Please design the holder that keeps a spray hose under the arm of a crop-spraying drone. The arm is a smooth round tube, 50 mm outside, and its end is free when the holder is fitted. The hose is 9 mm outside, and its centre runs 34 mm below the tube's axis. One holder carries roughly 350 mm of filled hose, well under 100 g.

It must not creep along the tube under vibration, and must not mark the tube or pinch the hose, which shifts a little when the arm folds. Sun, water and crop chemicals reach it. Quantity: 200,000 a year.

The load is tiny; grip and price matter. Since the tube's end is free at assembly, the holder can be a closed ring with no screw or latch to lose. I mould it in TPU, which stretches over the tube and can't scratch it.

The bore is 48.75 mm, 2.5% under the tube, so the ring stays stretched and holds by friction. Its wall is about 2.6 mm and its length 8 mm.

A second ring sits 34 mm below the tube's axis, joined by a 6 mm wide neck. Its 9.4 mm hole leaves the hose 0.4 mm of play, so it can slide when the arm folds. The wall round it is 2 mm. Both holes run the same way, so a plain two-part mould makes it, with draft on the outside from a middle parting line.

The part in build123d (millimetres):

```python
"""Hose clip."""

import math
from build123d import *

DRAFT = 1.5  # castings and mouldings
TUBE_D = 50
SIDES = (1, -1)
PLANES = {"x": (Plane.YZ, 1), "y": (Plane.XZ, -1), "z": (Plane.XY, 1)}  # sketches lie in (y, z), (x, z) and (x, y)


def sin(degrees):
    return math.sin(math.radians(degrees))


def tan(degrees):
    return math.tan(math.radians(degrees))


def outline(*corners, r=0):
    """A closed sketch through corners (u, v) or (u, v, radius); r rounds those that name no radius."""
    points, runs = [Vector(c[0], c[1]) for c in corners], []
    for k, p in enumerate(points):
        radius = corners[k][2] if len(corners[k]) > 2 else r
        a, b = (points[k - 1] - p).normalized(), (points[(k + 1) % len(points)] - p).normalized()
        half = a.get_angle(b) / 2
        back = radius / tan(half)
        runs.append((p + a * back, p + (a + b).normalized() * (radius / sin(half) - radius), p + b * back) if radius else (p,))
    edges = []
    for run, following in zip(runs, runs[1:] + runs[:1]):
        if len(run) == 3:
            edges.append(Edge.make_three_point_arc(*run))
        if (following[0] - run[-1]).length > 1e-6:
            edges.append(Edge.make_line(run[-1], following[0]))
    return Face(Wire(edges))


def rect(u0, u1, v0, v1, r=0):
    return outline((u0, v0), (u1, v0), (u1, v1), (u0, v1), r=r)


def tile(width, height, r=0, u=0, v=0):
    return rect(u - width / 2, u + width / 2, v - height / 2, v + height / 2, r)


def disc(d, u=0, v=0):
    return Face(Wire.make_circle(d / 2, Plane((u, v, 0))))


def prism(sketch, start, end, along="z", draft=DRAFT, at=Location()):
    """The sketch, drawn at level start on that axis, extruded to level end and narrowing by the draft."""
    plane, way = PLANES[along]
    solid = Solid.extrude(sketch, (0, 0, way * (end - start)))
    if draft:
        walls = [f for f in solid.faces() if abs(f.normal_at().Z) < 0.5]
        solid = solid.draft(walls, Plane(z_dir=(0, 0, way * (end - start)), origin=(0, 0, 0)), draft)
    return at * plane.offset(way * start).location * solid


def listed(sketches):
    return sketches if isinstance(sketches, list) else [sketches]


def pocket(sketches, start, end, along="z", draft=DRAFT, at=Location()):
    add([prism(s, start, end, along, draft, at) for s in listed(sketches)], mode=Mode.SUBTRACT)


def pad_both(sketches, reach, along="z", draft=DRAFT, middle=0, at=Location()):
    """A pad to each side of a parting plane."""
    add([prism(s, middle, middle + side * reach, along, draft, at) for s in listed(sketches) for side in SIDES])


HOSE_D = 9
HOSE_DROP = 34
STRETCH = 0.975

with BuildPart() as clip:
    pad_both([disc(TUBE_D + 4), disc(HOSE_D + 4.4, 0, -HOSE_DROP), tile(6, 6, 0, 0, -28)], 4, "x")
    pocket([disc(TUBE_D * STRETCH), disc(HOSE_D + 0.4, 0, -HOSE_DROP)], -5, 5, "x", 0)

result = clip.part
```
